In a robot's upper arm, this piece joins two side cheeks and carries the drive that turns the lower arm. The cheeks' inner faces stand 30 mm either side of the arm's axis, each with a slot 2 mm deep and 8.06 mm high, and M4 clearance holes 12 mm either side of the axis at the slot's mid-height. A 55 mm motor housing sits on top and a reducer beneath. Both have 34 mm spigots and share six M3 screws on a 49 mm circle. Two 5.5 mm cables run down past it, 23 mm to one side and 24.5 mm fore and aft of the axis. The cover leaves 57 mm from side to side. The drive peaks at 19 N m, and the level lower arm adds 8 N m of bending. Ten a year.

Motor and reducer must share one axis and sit on parallel faces, so both locate in a single 34 mm bore through an 8 mm aluminium plate. The blank is laser-cut from thicker plate and faced by 1 mm on each side. That gives the 0.06 mm play in the cheeks' slots, which rolled plate wouldn't hold.

The plate is 64 mm long and enters each slot by 2 mm. The slots carry the bending. Two M4 screws in each end, in threads 11 mm deep, draw the cheeks on and take the drive's torque.

The outline is a 55 mm disc, as wide as the motor, crossed by a 36 mm bar. This leaves the four corners open, and each cable passes the bar's edge with about 2 mm to spare. The inner corners have 4 mm radii.

CAD program (FreeCAD, mm):

```python
"""Twist plate. Its corners are cut away for the cables.
It is drawn in its place in the robot: the arm's axis stands at x = 292, y = 0, the plate's underside lies at z = 1125, and y runs from cheek to cheek."""

import math
import FreeCAD as App
import Part
from FreeCAD import Vector

Y, Z = Vector(0, 1, 0), Vector(0, 0, 1)
CLEAR = {2: 2.4, 2.2: 2.6, 2.5: 2.9, 2.9: 3.3, 3: 3.4, 3.5: 4, 4: 4.5, 5: 5.5, 6: 6.6, 8: 9, 10: 11}  # clearance holes
PITCH = {2: 0.4, 2.5: 0.45, 3: 0.5, 4: 0.7, 5: 0.8, 6: 1, 8: 1.25, 10: 1.5, 12: 1.5}  # thread pitches; M12 is a fine thread
LEAD = 0.4  # lead-in chamfer of seats and spigots
ARM_X = 292
SMALL_D = 55
SMALL_PCD = 49
SMALL_NOSE = 34
PLATE = 8
CHEEK_Y = 30
CHEEK_SLOT = 2
CHEEK_SCREW_X = 12
TWIST_Z = 1125


def sin(angle):
    return math.sin(math.radians(angle))


def cos(angle):
    return math.cos(math.radians(angle))


def circle_of(d, count, start=0, about=(0, 0)):
    """Points on a bolt circle."""
    return [(about[0] + d / 2 * cos(start + 360 * k / count), about[1] + d / 2 * sin(start + 360 * k / count)) for k in range(count)]


def at_y(y, points):
    return [Vector(x, y, z) for x, z in points]


def at_z(z, points):
    return [Vector(x, y, z) for x, y in points]


def drill(shape, points, way, d, depth):
    for p in points:
        shape = shape.cut(Part.makeCylinder(d / 2, depth, p, way))
    return shape


def tap(shape, points, way, size, depth, blind=False):
    """Tapped holes; a blind one is drilled three pitches deeper."""
    shape = drill(shape, points, way, size, depth)
    if blind:
        shape = drill(shape, points, way, size - PITCH[size], depth + 3 * PITCH[size])
    return shape


def seat(shape, point, way, d, depth):
    """A fitted bore with its lead-in."""
    shape = drill(shape, [point], way, d, depth)
    return shape.cut(Part.makeCone(d / 2 + LEAD, d / 2, LEAD, point, way))


CHEEK_HOLES = [(ARM_X + s * CHEEK_SCREW_X, TWIST_Z + PLATE / 2) for s in (-1, 1)]
TWIST = (ARM_X, 0)  # x and y of the arm's own axis

reach = CHEEK_Y + CHEEK_SLOT


def plate_outline():
    """A disc with a straight tongue to each cheek, rounded where they meet."""
    r = SMALL_D / 2
    half = CHEEK_SCREW_X + 6
    fillet = 4
    # centre of the fillet, its end on the disc and its middle
    cx = half + fillet
    cy = math.sqrt((r + fillet) ** 2 - cx ** 2)
    tx, ty = cx * r / (r + fillet), cy * r / (r + fillet)
    middle = 180 + math.degrees(math.atan2(cy, cx)) / 2
    mx, my = cx + fillet * cos(middle), cy + fillet * sin(middle)

    edges = []
    for s in (1, -1):  # each half runs on from the other, counterclockwise
        def at(x, y):
            return Vector(TWIST[0] + s * x, TWIST[1] + s * y, TWIST_Z)

        edges += [
            Part.Arc(at(tx, -ty), at(r, 0), at(tx, ty)).toShape(),
            Part.Arc(at(tx, ty), at(mx, my), at(half, cy)).toShape(),
            Part.LineSegment(at(half, cy), at(half, reach)).toShape(),
            Part.LineSegment(at(half, reach), at(-half, reach)).toShape(),
            Part.LineSegment(at(-half, reach), at(-half, cy)).toShape(),
            Part.Arc(at(-half, cy), at(-mx, my), at(-tx, ty)).toShape(),
        ]
    return Part.Face(Part.Wire(edges))


plate = plate_outline().extrude(Z * PLATE)
plate = seat(plate, Vector(*TWIST, TWIST_Z + PLATE), Z * -1, SMALL_NOSE, PLATE)
plate = drill(plate, at_z(TWIST_Z, circle_of(SMALL_PCD, 6, 30, TWIST)), Z, CLEAR[3], PLATE)
for s in (-1, 1):
    plate = tap(plate, at_y(s * reach, CHEEK_HOLES), Y * -s, 4, 11, True)

result = plate
Part.show(result)
```
